Within a robot wheel's gear train, this piece takes the drive from one gear and passes it to the next, slowing it about 3.9 times at each mesh. It turns freely on a fixed 2 mm steel pin, between shoulders 6.6 and 15.7 mm from the motor's face. The driving PA6 gear has 13 teeth, module 0.5, shift +0.3, lies 16 mm away and spans 6.1 to 10.4 mm. The driven PA6 gear has 51 teeth, module 0.6, shift −0.3, lies 19.2 mm away on the other side and spans 10.8 to 15.3 mm. Both have 20 degree teeth. It runs at 312 rpm in grease and carries up to 0.15 N m when the wheel stalls. Yearly need: 200,000.

Both meshes sit on one pin, so I make a 51-tooth wheel and a 13-tooth pinion in one piece. No joint then has to carry the torque. The shifts are −0.3 on the wheel and +0.3 on the pinion, which suit the mating gears at standard centre distances.

The pinion is the weak place. At stall it sees 150 / 3.9 = 38 N, and 38 / (4.5 × 0.6 × 0.3) = 47 MPa at the root. Acetal yields at about 65 MPa, so it holds, and it runs well against nylon.

The wheel is 3.4 mm wide and leaves 0.7 mm to the driven gear. A recess thins its web to 2.2 mm, which limits sinking and warping in the mould. The piece is 8.9 mm long, with 0.2 mm of end play, and has a 2.1 mm bore.

The part in CadQuery (millimetres):

```python
"""Second gear. Z = 0 is the wheel's free face, 6.7 mm from the motor's face, and Z points away from the motor."""

import math
import cadquery as cq

PINION_Z, GEAR_Z, SHIFT, MODULE, LAST_MODULE = 13, 51, 0.3, 0.5, 0.6
CASE_W = 16
SECOND_W = 6.7


def polar(r, angle):
    return r * math.cos(math.radians(angle)), r * math.sin(math.radians(angle))


def teeth(plan, module, count, shift, thinning=0.06):
    """A spur gear's outline: 20 degree involute flanks, one tooth on +X."""
    pitch, pressure = module * count / 2, math.radians(20)
    base, root, tip = pitch * math.cos(pressure), pitch + module * (shift - 1.25), pitch + module * (shift + 1)
    involute = lambda a: math.tan(a) - a
    thick = module * (math.pi / 2 + 2 * shift * math.tan(pressure)) - thinning
    half = lambda r: math.degrees(thick / (2 * pitch) + involute(pressure) - involute(math.acos(min(base / r, 1))))
    mid = (base + tip) / 2
    plan = plan.moveTo(*polar(root, -half(base)))
    for k in range(count):
        a = k * 360 / count
        if k > 0:
            plan = plan.lineTo(*polar(root, a - half(base)))
        plan = (
            plan.lineTo(*polar(base, a - half(base)))
            .threePointArc(polar(mid, a - half(mid)), polar(tip, a - half(tip)))
            .lineTo(*polar(tip, a + half(tip)))
            .threePointArc(polar(mid, a + half(mid)), polar(base, a + half(base)))
            .lineTo(*polar(root, a + half(base)))
        )
    return plan.close()


PIN_D = 2


def make_cluster(width, module, length):
    """A 51-tooth gear with a 13-tooth pinion on it."""
    gear = teeth(cq.Workplane("XY"), MODULE, GEAR_Z, -SHIFT).extrude(width)
    recess = cq.Workplane("XY").workplane(offset=width - 1.2).circle(10).circle(4.8).extrude(1.2)
    pinion = teeth(cq.Workplane("XY").workplane(offset=width), module, PINION_Z, SHIFT).extrude(length - width)
    bore = cq.Workplane("XY").circle((PIN_D + 0.1) / 2).extrude(length)
    return gear.cut(recess).union(pinion).cut(bore)


result = make_cluster(3.4, LAST_MODULE, CASE_W - 0.4 - SECOND_W)
```
